Trigger leads plug on to this contact at the top of a power module, and an internal lead is soldered to its lower end. Datum: underside of the plastic block that is moulded round it, z upward, mm.

- The block is solid from z = 0 to z = 3 and 6.8 wide across the contact.
- Above it, a flat blade 2.8 x 0.8, 7.5 long, for standard receptacles. Their dimple snaps in 1.6 from the tip.
- Below it, a 0.21 mm² stranded lead is soldered on; about 3 of length suits the bench work.
- Plugging pushes it down with 50 N, and pulling off must not draw it out.
- Current: pulses below 1 A.
- Cabinet air with some condensation.
- The module uses four, so 80,000 a year.

A flat contact in this quantity is blanked from 0.8 mm brass strip and tinned, which suits both the receptacle and the solder.

The tab is 13.5 mm long: 7.5 mm of blade, 3 mm in the plastic and 3 mm of tail. A shoulder, 4.4 mm wide and 1 mm high, sits in the middle of the plastic and anchors it both ways. Under 50 N it presses on 1.28 mm², 39 MPa.

The blade has a 1.2 mm hole for the dimple. The tail has an equal hole for the lead. Each leaves 0.8 mm of brass at the sides, one thickness, which can be pierced cleanly.

The corners are rounded to 1 mm. The last 0.8 mm of the blade is bevelled by 10 degrees on both faces, so the tip is about 0.5 mm thick and finds its way into the receptacle.

The part in build123d (millimetres):

```python
"""Control tab. Blade toward +y, with a lead-in on both faces; the shoulder anchors it in the holder, and the tail takes the lead."""

from math import radians, tan
from build123d import *

SEAM_Z = 21
TONGUE_H = 1.5
TAB_W = 2.8
TAB_T = 0.8
TAB_R = 1
TAB_TIP_Z = 29
TAB_L, TAB_HOLE, DETENT_L, BEVEL_L, BEVEL_ANGLE, SHOULDER_W, SHOULDER_H, TAIL_L = 7.5, 1.2, 1.6, 0.8, 10, 4.4, 1, 3
HOLDER_H = 4
TONGUE_Z = SEAM_Z + TONGUE_H
HOLDER_Z = TONGUE_Z - HOLDER_H
HOLDER_FLOOR = TAB_TIP_Z - TAB_L - HOLDER_Z
BEVEL_H = BEVEL_L * tan(radians(BEVEL_ANGLE))
ALONG_Y = (Align.CENTER, Align.MIN)
bevelled = True

tip = HOLDER_FLOOR + TAB_L
with BuildPart() as part:
    with BuildSketch() as sketch:
        with Locations((0, -TAIL_L)):
            Rectangle(TAB_W, TAIL_L + tip, align=ALONG_Y)
        fillet(sketch.vertices(), TAB_R)
        with Locations((0, HOLDER_FLOOR / 2)):
            Rectangle(SHOULDER_W, SHOULDER_H)
        with Locations((0, tip - DETENT_L), (0, TAB_W / 2 - TAIL_L)):
            Circle(TAB_HOLE / 2, mode=Mode.SUBTRACT)
    extrude(amount=TAB_T / 2, both=True)
    if bevelled:
        with BuildSketch(Plane.YZ):
            Polygon((tip - BEVEL_L, TAB_T / 2), (tip, TAB_T / 2 - BEVEL_H), (tip, TAB_T / 2), align=None)
            mirror(about=Plane.XZ)
        extrude(amount=TAB_W, both=True, mode=Mode.SUBTRACT)

result = part.part
```
